Inside a robot's forearm, a 25 mm drive shaft turns at 4,800 rpm and needs support part-way along. Please design the piece that holds its extra bearing.

It mounts in the aluminium collar at the forearm's front end. The collar has a 56 mm bore, open to the rear and 43 mm deep, which ends at a shoulder round a 28 mm hole. That shoulder is the datum; count backward.

The bearing is a sealed needle bearing, 25 x 32 x 16, and must sit between 186.5 and 202.5. It must be in line with the collar's bore. The forearm round it is hollow, at least 70 mm across.

The load is only the shaft's unbalance, but the support must not resonate near 80 Hz. The space is dry and reaches 45 °C. One per robot, 400 robots a year.

The collar offers the only mounting, so the part is a tube that reaches 203 mm back from the shoulder. It is turned from 6061-T6 tube. This is aluminium like the collar, so the press fit between them doesn't change with heat.

The front 38 mm is 56.09 mm across, 0.09 mm over the collar's bore, and is pressed home against the shoulder. Behind that the outside drops to 55 mm and leaves at least 7.5 mm to the forearm.

The bore is 28 mm, 1.5 mm clear of the shaft all round. At the rear it opens to 31.97 mm for the needle bearing. That 0.03 mm of grip allows for aluminium growing more than the steel ring.

The 13.5 mm wall makes the free 165 mm stiff. As a bare cantilever it resonates at about 1,600 Hz, and with 1 kg of shaft on its end still at about 600 Hz, far above 80 Hz.

The part in CadQuery (millimetres):

```python
"""Steady sleeve. z runs forward along the shaft: the collar's shoulder is at z = 1098, and the sleeve's rear end at z = 895."""

import cadquery as cq


def stepped(*steps):
    """Points (r, z) of a run of cylinders, each given as (diameter, from, to)."""
    return [(d / 2, z) for d, start, end in steps for z in (start, end)]


FOREARM_REACH = 1310
EDGE = 0.5  # of turned pieces
PRESS = 0.03
ALLOY_GRIP = {16: 0.03, 28: 0.015, 32: 0.03, 47: 0.02, 115: 0.035}


def alloy_seat(bearing):
    return bearing[1] - ALLOY_GRIP[bearing[1]]


TUBE_BEARING = (25, 47, 12)
STEADY_BEARING = (25, 32, 16)
CUP_SUNK = 0.5
TUBE_SEAL = (25, 40, 7)
FOREARM_END = 1060
TUBE_MITRE_BACK = 46  # distance of the gear's back face from the cones' apex
BELT_CENTRES = 140
APEX = FOREARM_REACH - BELT_CENTRES
TUBE_BEARING_AT = APEX - TUBE_MITRE_BACK - TUBE_BEARING[2]
TUBE_SEAL_AT = TUBE_BEARING_AT - TUBE_SEAL[2] - 2
SLEEVE_D, SLEEVE_BORE, SLEEVE_START, SLEEVE_END = 56, 28, 895, TUBE_SEAL_AT - 5
SLEEVE = stepped((SLEEVE_D - 1, SLEEVE_START, FOREARM_END), (SLEEVE_D + 3 * PRESS, FOREARM_END, SLEEVE_END), (SLEEVE_BORE, SLEEVE_END, SLEEVE_START + STEADY_BEARING[2] + CUP_SUNK),
                 (alloy_seat(STEADY_BEARING), SLEEVE_START + STEADY_BEARING[2] + CUP_SUNK, SLEEVE_START))
COLLAR_STEP = (1 + 3 * PRESS) / 2

result = (
    cq.Workplane("XZ")
    .polyline(SLEEVE)
    .close()
    .revolve(360, (0, 0), (0, 1))
    # both mouths of the bore
    .edges(cq.selectors.RadiusNthSelector(0))
    .chamfer(EDGE)
    # rear end, outside and at the bearing seat
    .faces("<Z")
    .edges()
    .chamfer(EDGE)
    # collar, front and rear
    .faces(">Z")
    .edges(cq.selectors.RadiusNthSelector(-1))
    .chamfer(EDGE)
    .edges(cq.selectors.RadiusNthSelector(-1))
    .edges("<Z")
    .chamfer(0.3 * COLLAR_STEP)
)
```
